In a gear shaper, a connecting rod drives the cutter spindle through a ball stud. A seat in the spindle's end takes the push. This part holds the ball down and takes the pull.

Heights are from the ball's centre, in mm:
- Hardened steel ball 50, neck 26, swinging 9 degrees each way.
- The part goes on over the stud's free end, whose largest collar is 34. In place, the neck starts to widen 35 up.
- Spindle: outside thread M70 x 2, end face at height 0. The bronze seat in it is 58 across and ends at -1.
- A lock nut's top lies at -27.
- The whole joint dips into a bore of 100.
- Pull: 16 kN, up to 30 times a second.
- Greased through an M6 nipple; it must not work loose, and must come off with a spanner.
- 30 a year.

The ball rubs in this part under a load that comes and goes, so I take aluminium bronze CuAl10 and turn it in one piece.

The opening is 38 wide: it passes the 34 collar and leaves the neck room to swing. The ball then bears on a ring of π/4 x (50² - 38²) = 829 mm², at 16,000 / 829 = 19 MPa. The hollow is 50.04, for a grease film.

The outside is 90, which clears the bore by 5 all round and leaves a 10 mm wall around the thread. At the thread's relief the stress is 16,000 / 2,400 = 6.7 MPa. The skirt reaches down to -24, 3 short of the lock nut. Its inner shoulder stops on the spindle's end, which fixes the ball's play.

Two flats, 80 across, take the spanner. A radial M6 set screw locks the thread. The nipple's hole opens into the 1 mm gap over the seat.

CAD program (build123d, mm):

```python
"""Ball cap."""

from build123d import *

ADD = Mode.ADD
CUT = Mode.SUBTRACT
TURNS = {"+x": (0, 90, 0), "-x": (0, -90, 0), "+y": (-90, 0, 0), "-y": (90, 0, 0), "+z": (0, 0, 0), "-z": (180, 0, 0)}
BOTH = (-1, 1)


def at(x, y, z, way="+z", spin=0):
    """A place whose z axis points the given way."""
    return Pos(x, y, z) * Rot(*TURNS[way]) * Rot(0, 0, spin)


def middle(span):
    return (span[0] + span[1]) / 2


PLAY = 0.04  # machined sliding fits
NECK = 4  # width of a thread's relief
AXIS_Y = 650  # the plane of the cutter and table axes
CUTTER_X, TABLE_X = -730, -520
WELL_FLOOR = 560
COLUMN = Pos(CUTTER_X, AXIS_Y, 0)
THROW, ROD_L = 35, 240  # the longest stroke, at top centre. The control allows 150 m/min: 680 of these a minute, or 1800 of 26
PIVOT_Z = 1640
BALL_UP = 40
CRANK_Z = PIVOT_Z + BALL_UP + ROD_L - THROW
CRANK = COLUMN * at(0, 0, CRANK_Z, "+x", 90)  # z along the shaft, y up
ROD_T = 34
ROD_CAP_H = 23
PIN_AT = CRANK * Pos(0, THROW, 0)
ROD_CAP_AT = PIN_AT * Pos(0, 0, ROD_T / 2)
HEAD = COLUMN * Pos(0, 0, PIVOT_Z)
SPINDLE_D = 90
GUIDE_SEAT = 70
BALL_D = 50
BALL_CAP_DEEP = 24
CAP_FLATS = 4
CAP_AF = 80
BALL_AT = HEAD * Pos(0, 0, BALL_UP)
BALL_CAP_TOP = 20
CAP_LOCK_AT, CAP_LOCK = BALL_AT * at(-SPINDLE_D / 2, 0, -14, "-x"), (6, 10)  # a set screw keeps the cap from working loose
TABLE = Pos(TABLE_X, AXIS_Y, WELL_FLOOR)
TABLE_BEARING_Z = (195, 230)
TABLE_HOUSING_D = 380
GREASE_AT = [ROD_CAP_AT * Pos(0, 0, ROD_CAP_H), BALL_AT * Pos(30, 0, BALL_CAP_TOP), TABLE * at(0, 3 - TABLE_HOUSING_D / 2, middle(TABLE_BEARING_Z), "-y")]


def pair(w, z):
    return [(s * w / 2, 0, z) for s in BOTH]


def point(axis, u, v, w):
    """w along the axis; u and v are the other two coordinates, in the order x, y, z."""
    return Vector({"x": (w, u, v), "y": (u, w, v), "z": (u, v, w)}[axis])


def slab(w, h, zs, mode=ADD, r=0):
    """A box centred on the z axis of each active place."""
    face = Face(Wire.make_rect(w, h, Plane.XY.offset(zs[0])))
    add(Solid.extrude(face.fillet_2d(r, face.vertices()) if r else face, (0, 0, zs[1] - zs[0])), mode=mode)


def rod(d, span, mode=ADD, axis="z", centre=(0, 0)):
    """A cylinder along an axis of each active place."""
    add(Solid.make_cylinder(d / 2, abs(span[1] - span[0]), Plane(point(axis, *centre, min(span)), z_dir=point(axis, 0, 0, 1))), mode=mode)


def turned(*profile, mode=ADD):
    """A closed profile of (diameter, z), revolved about z."""
    revolve(Face(Wire.make_polygon([(d / 2, 0, z) for d, z in profile])), Axis.Z, mode=mode)


def stepped(start, *steps, bore=0, lead=1, mode=ADD):
    """A shaft or sleeve from z = start through steps of (diameter, end), with a lead-in at both ends."""
    starts = [start] + [end for _, end in steps]
    side = [p for (d, end), begin in zip(steps, starts) for p in ((d, begin), (d, end))]
    (first, _), (last, end) = side[0], side[-1]
    if lead:
        side = [(first - 2 * lead, start), (first, start + abs(lead)), *side[1:-1], (last, end - abs(lead)), (last - 2 * lead, end)]
    turned((bore, start), *side, (bore, end), mode=mode)


def drill(origin, places, d, span):
    with Locations(*[origin.inverse() * place for place in places]):
        rod(d, span, CUT)


with BuildPart() as cap:
    stepped(-BALL_CAP_DEEP, (SPINDLE_D, BALL_CAP_TOP), bore=38)
    rod(GUIDE_SEAT, (-BALL_CAP_DEEP, 0), CUT)
    rod(GUIDE_SEAT + 1, (-NECK, 0), CUT)
    Sphere((BALL_D + PLAY) / 2, mode=CUT)
    with Locations(*pair(CAP_AF + 10, 0)):
        slab(10, 60, (CAP_FLATS, BALL_CAP_TOP), CUT)  # spanner flats
    drill(BALL_AT, GREASE_AT[1:2], 6, (-BALL_CAP_TOP, 0))  # to the gap over the seat
    drill(BALL_AT, [CAP_LOCK_AT], CAP_LOCK[0], (-15, 0))

result = cap.part
```
